- Outlet of a drain box at the back of a wafer dryer. It passes 7.6 l/min of deionized water, or 144 l/min of nitrogen, sometimes dilute hydrogen peroxide.
- Datum: underside of the box's floor, on the outlet's axis.
- The floor is PP, 12 mm thick, with a 34 mm hole. The joint must be watertight, and nothing may stand above the floor, or water would stay behind.
- Below follows a PVC union with a G1 internal thread 20 mm deep, a 26 mm bore and a nut 74 mm across its ribs.
- A cover plate stands 30 mm from the axis and reaches 40 mm below the datum. The union must start lower than that.
- The drain hose may tug sideways with 50 N, 132 mm below the union's upper end.
- One per machine, 200 a year.

To be watertight in a PP floor, the nipple is welded in, so it is PP too. It is turned from thick-walled tube.

From the top down:
- A spigot of 33.8 mm fills the 12 mm floor and ends level with it. Its upper edge has a 1 mm chamfer for the weld, whose bead is planed level with the floor.
- A 40 mm body forms a shoulder under the floor, and is welded to the underside all round, 3 mm thick. Both welds are made before the floor is joined to the cover plate, which leaves only 30 − 20 = 10 mm beside the body, too little for the welding nozzle. It is 55 mm long, which puts the union 15 mm below the cover plate. Higher up, the union's nut, with its radius of 37 mm, would hit the plate 30 mm away.
- The G1 thread is 18 mm long, so it does not bottom in the 20 mm socket. It is parallel and does not seal by itself, so it is wound with PTFE tape.

The bore is 26 mm throughout, like the union's. Only the 2 mm left under the thread's end form a ring groove, which can hold less than 1 ml. It lies in the drain, below the box, and does no harm there. The weakest place is the thread relief, 30 mm outside with a 2 mm wall. The hose's pull gives 50 × 132 = 6.6 N m there, on 1,155 mm³ about 6 MPa. At the floor it gives 50 × 187 = 9.4 N m. The upper weld alone, 1 mm deep, has about 900 mm³ and would see 10 MPa. The weld under the floor has about 3,770 mm³, which brings that below 3 MPa, so it must not be left out.

CAD program (FreeCAD, mm):

```python
"""Drain nipple. z points down from the underside of the floor, so the thread's end has the highest z."""

import FreeCAD as App
import Part
from FreeCAD import Vector

G1 = 33.2
WALL = 12
NIPPLE_D = 40
NIPPLE_BORE = 26
NIPPLE_L = 55
NIPPLE_THREAD = 18

top = NIPPLE_L + NIPPLE_THREAD
spigot_r = (NIPPLE_D - 6.2) / 2
relief_r = (G1 - 3.2) / 2

# Half section as (radius, z), rising in z
section = [
    (NIPPLE_BORE / 2, -WALL),
    (spigot_r - 1, -WALL),
    (spigot_r, -WALL + 1),
    (spigot_r, 0),
    (NIPPLE_D / 2, 0),
    (NIPPLE_D / 2, NIPPLE_L),
    (relief_r, NIPPLE_L),  # thread relief
    (relief_r, NIPPLE_L + 4),
    (G1 / 2, NIPPLE_L + 4),
    (G1 / 2, top - 1.7),
    (G1 / 2 - 1.7, top),
    (NIPPLE_BORE / 2, top),
]
points = [Vector(r, 0, z) for r, z in section]
profile = Part.Face(Part.makePolygon(points + points[:1]))

result = profile.revolve(Vector(0, 0, 0), Vector(0, 0, 1), 360)
Part.show(result)
```
